- The fixed core of a flooded outer-rotor motor: it carries the stator outside and the shaft's bearings inside.
- Datum: the housing's face, z = 0, z toward the propeller.
- The housing has a round pocket, 26.3 mm across and 5 mm deep. An 11.6 mm hole in the middle of its floor makes room for the lower bush's flange and the shaft's collar. Two M3 screws come up through the floor at radius 9.5, opposite each other. The motor's 4.5 mm lead goes down at the same radius, 90° from them.
- Stator: bore 10 mm, stack from z = 4 to 18. The windings overhang it by 2.5 mm at each end and begin at radius 6.3.
- Two flanged plastic bushes, 7.08 mm outside and 5 mm long, press in from the ends. Their flanges seat at z = −5 and z = 18.
- The gap between stator and magnets is only 0.3 mm.
- Loads: 15 N along the shaft either way; 0.25 N·m peak on the stator.
- Water all round. Eight a year.

A 0.3 mm magnet gap leaves little room for runout between bearings and stator. The 7 mm bore and the 9.95 mm stator seat are therefore turned in one chucking. The material is 6061-T6, which carries winding heat to the water, hard-anodised against corrosion. Both diameters are finished sizes: a 0.05 mm coat grows outward by half, which would fill the stator's 0.05 mm glue gap and tighten the bushes. For that coat the bore is turned to 7.05 mm and the seat to 9.90 mm. The M3 threads are plugged while the part is anodised, as the coat would take 0.1 mm off their pitch diameter; thread locker on the screws then keeps the water out of them.

One straight bore takes both bushes, with 23 mm between their flange seats. The wall under the stator is about 1.5 mm. The stator is glued on: 0.25 N·m at 5 mm radius is 50 N over some 440 mm², about 0.1 MPa.

A 12 mm shoulder, 4 mm high, sets the stack's height. It keeps the windings 1.5 mm above the foot and passes 0.3 mm inside them.

The 26 mm foot fills the housing's pocket. It is 5 mm thick to give the two M3 threads their length. A 5 mm hole beside them passes the lead. These three holes are made in a jig.

The part in OpenSCAD (millimetres):

```openscad
// Bearing tube.

$fn = 96;
eps = 0.01;

SIDES = [-1, 1];
EDGE = 0.5;  // lead-in chamfers, large and small
BREAK = 0.3;
POD_SCREW_R = 9.5;
COLLAR_ROOM = 11.6;
LEAD_D = 4.5;
LEAD_WALL = 1.2;
LEAD_WAY = LEAD_D + 0.5;
LEAD_R = (COLLAR_ROOM + LEAD_WAY) / 2 + LEAD_WALL;  // in the housing, LEAD_WALL stands between the lead's bore and the hole for the shaft's collar

// bearing tube
FOOT_D = 26;
FOOT_T = 5;
STOP_D = 12;
STOP_L = 4;
SEAT_D = 10;
STACK_L = 14;
BUSH_D = 7;
GLUE_FIT = 0.05;

POD_HOLES = [for (y = SIDES) [0, y * POD_SCREW_R]];

top = STOP_L + STACK_L;
seat = (SEAT_D - GLUE_FIT) / 2;
bore = BUSH_D / 2;
c = BREAK;

// Holes that go down from each place.
module bores(d, depth, places) {
    for (p = places)
        translate([p[0], p[1], -depth - eps])
            cylinder(d = d, h = depth + 2 * eps);
}

difference() {
    rotate_extrude()
        polygon([
            [bore + c, -FOOT_T],
            [FOOT_D / 2 - EDGE, -FOOT_T],
            [FOOT_D / 2, EDGE - FOOT_T],
            [FOOT_D / 2, 0],
            [STOP_D / 2, 0],
            [STOP_D / 2, STOP_L],
            [seat, STOP_L],
            [seat, top - c],
            [seat - c, top],
            [bore + c, top],
            [bore, top - c],
            [bore, c - FOOT_T]
        ]);
    bores(3, FOOT_T, POD_HOLES);
    bores(LEAD_WAY, FOOT_T, [[LEAD_R, 0]]);
}
```
